Each rotor blade of our drone changes pitch by turning on a fixed spindle in the hub. At 1,800 rpm the blade pulls outward with about 32 kN, and it also bends the spindle.

All distances are from the mast's axis. The aluminium hub offers a 20 mm bore from 70 mm in to a flat floor at 52 mm, then an M14 x 1.5 thread down to 32 mm. An M4 lock screw crosses the thread at 38 mm. Going outward come a needle bearing (bore 20, from 70 to 88 mm), a thrust bearing (bore 20) whose outer face at 104 mm pushes outward, and a second needle bearing (bore 17, from 215 to 229 mm) that must be kept from sliding off. The rotating grip leaves a bore of 37 mm up to 109.3 mm, then 28 mm up to 215 mm, then 30 mm to its end at 258 mm. Thirty a year.

The danger here is a thread that sees bending and a changing pull at once. So the spindle has a 20 mm shoulder that seats on the hub's floor and is tightened to 40 kN. That is more than the blade's 32 kN, so the pull alone can't open the seat, and the close 20 mm bore takes the bending. The 11.8 mm relief behind the thread is the smallest section that carries the whole preload: 40,000 / 109 mm² = 366 MPa.

I turn it from 42CrMo4, harden and temper it, and grind the bearing seats. A 34 mm collar, 5 mm thick, backs the thrust bearing at 104 mm. Beyond it the shank tapers from 22 to 19 mm inside the grip's bore, then steps to 17 mm for the outer bearing, which a circlip holds.

Three places are rounded, because at a sharp corner a changing load can start a crack and lose the blade: the corners of the relief, the corner between the 20 mm shank and the collar, and the corner between the collar and the 22 mm shank beyond it, which the outer bearing bends. The relief has radii of 0.8 mm, the collar's inner corner one of 0.3 mm, which the thrust bearing's chamfer clears, and its outer corner one of 2 mm, which at 25.3 mm across clears the grip's 28 mm bore.

The relief's radius at the shoulder reaches 13.4 mm across, and the core of the hub's thread is only 12.4 mm. So that the shoulder seats on the floor and not on the thread's mouth, I ask the hub's designer to countersink the thread there to 14 mm at 90°. That costs no grip, since the relief lies there.

A 13 mm hexagon on the end takes the spanner. The 5 mm cross hole must meet the lock screw at full tightness. Lapping the shoulder until it does can fail: half a turn of the thread takes off 0.75 mm and sinks the hole as far, and the hole has 0.5 mm of play at most. So I first tighten the spindle to 40 kN without the hole, mark the lock screw's turn on it through the hub, and drill the hole at that turn, 14 mm from the shoulder. Each spindle then stays with its own arm of the hub.

CAD program (build123d, mm):

```python
"""Blade spindle. Tightened to 40 kN against the floor of its seat in the hub, so that the thread takes no bending; the hole for the lock screw is drilled at the turn that the spindle has when tight."""

import math
from build123d import *

LOCK_R = 38
PITCH_BEARINGS = (70, 215)
THRUST_COLLAR = (104, 109)
DOWN = (Align.CENTER, Align.CENTER, Align.MAX)


def sin(degrees):
    return math.sin(math.radians(degrees))


def cos(degrees):
    return math.cos(math.radians(degrees))


def profile(*corners):
    """Half section of a turned piece, from corners (diameter, z) or (diameter, z, chamfer)."""
    points = [Vector(c[0] / 2, 0, c[1]) for c in corners]
    outline = []
    for k, (point, corner) in enumerate(zip(points, corners)):
        near = (points[k - 1], points[(k + 1) % len(points)])
        outline += [point + (other - point).normalized() * corner[2] for other in near] if len(corner) > 2 else [point]
    return Face(Wire.make_polygon(outline))


def facing(origin, out, x=None):
    """A place whose z points along out."""
    return Location(Plane(origin, x_dir=x, z_dir=out) if x else Plane(origin, z_dir=out))


def radial(radius, turn, z):
    """A place on a cylinder about z, facing outward, its x up."""
    return facing((radius * cos(turn), radius * sin(turn), z), (cos(turn), sin(turn), 0), (0, 0, 1))


def holes(places, diameter, depth, above=0.0):
    with Locations(*[place * Pos(0, 0, above) for place in places]):
        Cylinder(diameter / 2, depth + above, align=DOWN, mode=Mode.SUBTRACT)


SPINDLE_FOOT = 34
SPINDLE_PILOT = 52
SPINDLE_CLIP, SPINDLE_END, SPINDLE_HEXAGON = PITCH_BEARINGS[1] + 14, PITCH_BEARINGS[1] + 17, (13, 8)

(collar, back), (flats, length) = THRUST_COLLAR, SPINDLE_HEXAGON
with BuildPart() as spindle:
    revolve(profile((0, SPINDLE_FOOT), (14, SPINDLE_FOOT, 1), (14, SPINDLE_PILOT - 3), (11.8, SPINDLE_PILOT - 3), (11.8, SPINDLE_PILOT), (20, SPINDLE_PILOT, 0.3), (20, collar), (34, collar, 0.5), (34, back, 0.5),
                    (22, back), (19, back + 8), (19, PITCH_BEARINGS[1]), (17, PITCH_BEARINGS[1]), (17, SPINDLE_CLIP), (16.2, SPINDLE_CLIP), (16.2, SPINDLE_CLIP + 1.1), (17, SPINDLE_CLIP + 1.1),
                    (17, SPINDLE_END, 0.4), (0, SPINDLE_END)))
    # Radii against cracks: two in the relief, then the collar's inner and outer corners
    for diameter, z, radius in ((11.8, SPINDLE_PILOT - 3, 0.8), (11.8, SPINDLE_PILOT, 0.8), (20, collar, 0.3), (22, back, 2)):
        fillet(spindle.edges().sort_by_distance((0, diameter / 2, z))[:1], radius)
    with BuildSketch(Plane.XY.offset(SPINDLE_END)):
        RegularPolygon(flats / 2, 6, major_radius=False)
    extrude(amount=length)
    holes([radial(7, 90, LOCK_R)], 5, 14)

result = spindle.part
```
